Inside our impeller's hub, a driver on the shaft has to swing freely for at least half a turn before it pushes the impeller round through a rubber buffer, in either direction. I need that driver, 500,000 a year.

Zero is the hub's rear inner wall. The hub is acetal. Its chamber tapers from 11.2 mm across at zero to 11 mm at 7.5 mm, then narrows to 6.5 mm across up to 12 mm, where it ends in a shoulder. The buffer fills 90° of the wide part, from 3.25 to 5.5 mm radius. The shaft is 3.95 mm up to 0.4 mm, then tapers at 25° to its axis down to 3.3 mm, with knurl teeth 3.5 mm across, up to 11.5 mm.

Your part also keeps the impeller on the shaft, with 0.2 mm of play at each end. It sits in grease, takes 0.22 Nm at a stall and goes on by a straight push.

Acetal is soft enough for the shaft's teeth to cut their own grip. Dry, it would wear and squeak against a hub of the same plastic, but here it slides in grease, and only for part of a turn at each start. The 3.22 mm bore is smaller than the 3.5 mm teeth, and a cone at the back seats on the shaft's taper, so the push ends at the right depth.

The sleeve is 6 mm across and 11.6 mm long, from 0.2 to 11.8 mm, which gives the impeller its end play.

One lug does the driving. It spans 45°, so with the 90° buffer 225° stays free. Its corners reach 5.25 mm radius and clear the chamber by about 0.35 mm; its flat tip leaves room for the gate's mark. The lug is 6.9 mm long. A stall puts 220/4.25 = 52 N on about 14 mm² of rubber, or 3.7 MPa.

The model, in FreeCAD:

```python
"""Drive dog. Lets the rotor come up to speed before it meets the buffer and takes the impeller along; it seats on the shaft's cone.
z runs along the shaft; the brief's zero, the hub's rear inner wall, is at z = 8.5 (CHAMBER_BACK)."""

import math
import FreeCAD as App
import Part
from FreeCAD import Vector

DRAFT = 0.6
BORE = 4
SHAFT_D = 3.95
SHOULDER_Z = 8.9
LEAD_IN = 25
KNURL_D = 3.3
CUP_BACK = 7.2
CHAMBER_R = 5.6
CHAMBER_TOP = 16
NECK_TOP = 20.5
CAP_PLUG = 1.3
CHAMBER_BACK = CUP_BACK + CAP_PLUG
DOG_R = 3
DOG_BORE = KNURL_D - 0.08
DOG_PLAY = 0.2
DOG_ARC = 45


def polar(r, angle):
    return r * math.cos(math.radians(angle)), r * math.sin(math.radians(angle))


def cone_z(d):
    """Where the shaft's lead-in has that diameter."""
    return SHOULDER_Z + (SHAFT_D - d) / 2 / math.tan(math.radians(LEAD_IN))


def polygon_face(points):
    return Part.Face(Part.makePolygon(points + points[:1]))


back, front, lug_top = CHAMBER_BACK + DOG_PLAY, NECK_TOP - DOG_PLAY, CHAMBER_TOP - 2 * DOG_PLAY
profile = polygon_face([
    Vector(BORE / 2 + 0.1, 0, back),
    Vector(DOG_R, 0, back),
    Vector(DOG_R - 0.1, 0, front),
    Vector(DOG_BORE / 2, 0, front),
    Vector(DOG_BORE / 2, 0, cone_z(DOG_BORE)),
    Vector(SHAFT_D / 2, 0, SHOULDER_Z),
])
dog = profile.revolve(Vector(0, 0, 0), Vector(0, 0, 1), 360)

root, tip = polar(DOG_R - 0.5, DOG_ARC / 2), polar(CHAMBER_R - 0.35, DOG_ARC / 2)  # the lug's flat tip leaves room for the gate's mark


def lug_section(z):
    """Corners of the lug at height z, drawn in by the draft on all four sides."""
    inset = (z - back) * math.tan(math.radians(DRAFT))
    half = math.radians(DOG_ARC / 2)
    x1, x2 = root[0] + inset, tip[0] - inset
    y1, y2 = [x * math.tan(half) - inset / math.cos(half) for x in (x1, x2)]
    return [Vector(x1, -y1, z), Vector(x2, -y2, z), Vector(x2, y2, z), Vector(x1, y1, z)]


bottom, top = lug_section(back), lug_section(lug_top)
faces = [polygon_face(bottom[::-1]), polygon_face(top)]
for i in range(4):
    j = (i + 1) % 4
    faces.append(polygon_face([bottom[i], bottom[j], top[j], top[i]]))
lug = Part.Solid(Part.Shell(faces))

result = dog.fuse(lug).removeSplitter()
Part.show(result)
```
